- One of five sliding tumblers that block a lock's plug until the right key is in. This one matches the uncut height of the key.
- Datum: the plug's axis; it slides along x.
- Slot through the 12 mm plug: 1.24 mm thick, 5.2 mm high.
- The barrel's bore is 12.1 mm here. Grooves in it, 5.5 mm high, reach 7.4 mm radius at +x and -x.
- The key's blade, 5.6 x 2 mm, is centred on the axis when home. Its edge at x = 2.8 moves the tumbler.
- A coil spring, 1.7 mm outside, lies 3.4 mm off the axis, with its seat at x = 2.6. It pushes towards -x. Its pocket in the plug joins the slot, is open to -x and has room for a 1 mm thick tab up to 4.3 mm off the axis.
- With the key in, the tumbler must not touch the bore. Without it, it enters a groove by at least 0.8 mm.
- Someone may twist the plug with 1 N m.
- 100,000 a year.

The tumbler is a flat plate with a window for the key, 1 mm brass C260, which slides well against zinc and blanks cleanly. The window is pierced first, then the outline is blanked.

Its ends follow an 11.8 mm circle, so with the key home it clears the bore by about 0.15 mm. The window's edge is at x = 2.8, where the uncut key bears. Without the key the spring moves the wafer 1.5 mm and its end stands about 1.3 mm in the groove.

The body is 4.8 mm high. A twist of 1 N m puts about 150 N on its side. Even if one wafer takes it all, 4.8 x 1 mm of section sees 31 MPa in shear.

The window is 2.7 mm high for a 2 mm key and leaves webs of 1.05 mm. A 1.5 mm wide tab reaches out to 4.1 mm, for the spring to push on.

The part in OpenSCAD (millimetres):

```openscad
// Wafer A. The key's cut bears on the +x edge of the window

$fn = 96;

KEY_W = 5.6;
KEY_T = 2;
CUTS = [["A", 2.8], ["B", 2.1], ["C", 1.4]];
WAFER_D = 11.8;
WAFER_W = 4.8;
WAFER_T = 1;
WAFER_TAB = [-2.7, -1.2];
COIL_Y = 3.4;

kind = "A";
cut_x = CUTS[search(kind, CUTS)[0]][1];

// A rectangle from x0 to x1.
module span(x0, x1, width, y = 0) {
    translate([(x0 + x1) / 2, y])
        square([x1 - x0, width], center = true);
}

module round_outer(r) {
    offset(r = r) offset(delta = -r) children();
}

module round_inner(r) {
    offset(r = -r) offset(delta = r) children();
}

module wafer() {
    round_outer(0.2) round_inner(0.2) {
        // straight sides between the round ends
        intersection() {
            circle(d = WAFER_D, $fn = 192);
            square([WAFER_D + 1, WAFER_W], center = true);
        }
        span(WAFER_TAB[0], WAFER_TAB[1], COIL_Y + 0.7, y = (COIL_Y + 0.7) / 2);
    }
}

module window() {
    round_outer(0.15)
        span(cut_x - KEY_W - 0.15, cut_x, KEY_T + 0.7);
}

linear_extrude(height = WAFER_T, center = true)
    difference() {
        wafer();
        window();
    }
```
